Job: the fixed half of a screw drag stage, which takes gas from the last blade row of a vacuum pump and delivers it at up to 8 mbar. It also carries the stator stack above.

Heights are from the rotor sleeve's lower edge.

- Sleeve: smooth, 57 mm radius, 48,000 rpm clockwise from above. It widens 0.2 mm in radius at speed and may sway 0.1 mm.
- Last blade row: out to 75 mm radius, underside at 53 mm.
- Base: a ring channel of 76 mm outer radius, floor at −7 mm, collects the gas. The base's top face is at 3 mm; an O-ring of 2.5 mm cord lies on it just outside the channel and must press the stack upward.
- Housing bore: 81 mm radius.
- Top: a 0.5 mm stator disc of 79.3 mm radius rests at 58 mm. The next ring's skirt, 79.5 mm inside radius, reaches down round it to 56 mm.

High vacuum, bare metal. Yearly need: 1,000.

The running gap decides the compression. I set 57.5 mm bore radius: 0.5 mm cold, less 0.2 for growth and 0.1 for sway, leaves 0.2 mm.

Six helical grooves, 1.5 mm deep and 10 mm high, climb with a lead of 84 mm. That is atan(84/361) = 13°, with 4 mm lands between them. They descend clockwise, the way the sleeve drags the gas. Both ends are open: at the top into a cone that widens to 76 mm radius under the blades, at the foot into the channel. The chasing tool can therefore run out.

The part is turned from 6061, bare and washed.

Its foot centres in the channel with 0.03 mm per side. A step at 4.9 mm leaves 1.9 mm for the 2.5 mm cord, a squeeze of 24%, which pushes the stack up. At the top, a spigot of 79.47 mm radius carries the stator disc. The ledge round it lies at 55.5 mm, 0.5 mm below the skirt, so the skirt never bottoms.

The model, in FreeCAD:

```python
"""Drag stator."""

import FreeCAD as App
import Part
from FreeCAD import Vector

BASE_Z = 114
CHANNEL_R = (51, 76)
LOWER_HEIGHT, LOWER_ROOT = 4, 57
BORE_R = 76
STACK_R = 81
STACK_Z = 169
NEST_R = 79.5
NEST_H = 2.5
GAP = 1
PLAY = 0.03
SLEEVE_Z = 111
DRAG_R, DRAG_DEPTH, DRAG_LEAD, DRAG_STARTS, DRAG_WIDTH = LOWER_ROOT + 0.5, 1.5, 84, 6, 10  # pumps against about 10 mbar
GLAND = {1.5: (2.1, 1.3), 2: (2.7, 1.55), 2.5: (3.4, 1.9)}  # O-ring cord: width and depth of its room


def over(foot, *corners):
    """Corners (radius, height over the pump's underside, 111 mm below the sleeve's lower edge), counted from a piece's own foot."""
    return [(r, z - foot) for r, z in corners]


def section(outside, inside):
    """Half section of a turned piece, between two contours that both rise."""
    points = [Vector(r, 0, z) for r, z in [*outside, *reversed(inside)]]
    return Part.Face(Part.makePolygon(points + points[:1]))


def band(r0, r1, z0, z1):
    return section([(max(r0, r1), z0), (max(r0, r1), z1)], [(min(r0, r1), z0), (min(r0, r1), z1)])


def spigot(top):
    """The stator halves lie on it, and the skirt of the next spacer goes round both."""
    return [(STACK_R - PLAY, top - NEST_H), (NEST_R - PLAY, top - NEST_H), (NEST_R - PLAY, top)]


FUNNEL_Z = STACK_Z - GAP - LOWER_HEIGHT - GAP
STEP_Z = BASE_Z + GLAND[2.5][1]  # an O-ring under this step presses the stack up and takes up its tolerances
DRAG_OUT = over(SLEEVE_Z, (CHANNEL_R[1] - PLAY, SLEEVE_Z), (CHANNEL_R[1] - PLAY, STEP_Z), (STACK_R - PLAY, STEP_Z), *spigot(STACK_Z))
DRAG_IN = over(SLEEVE_Z, (DRAG_R, SLEEVE_Z), (DRAG_R, FUNNEL_Z - 6), (BORE_R, FUNNEL_Z), (BORE_R, STACK_Z))

helix = Part.makeHelix(DRAG_LEAD, FUNNEL_Z - SLEEVE_Z + DRAG_WIDTH + 1, DRAG_R)
helix.translate(Vector(0, 0, -1))
profile = band(DRAG_R - 1, DRAG_R + DRAG_DEPTH, -1 - DRAG_WIDTH, -1)
groove = Part.Wire(helix.Edges).makePipeShell([profile.OuterWire], True, True)

stator = section(DRAG_OUT, DRAG_IN).revolve(Vector(0, 0, 0), Vector(0, 0, 1), 360)
for i in range(DRAG_STARTS):
    stator = stator.cut(groove.rotated(Vector(0, 0, 0), Vector(0, 0, 1), i * 360 / DRAG_STARTS))

result = stator.removeSplitter()
Part.show(result)
```
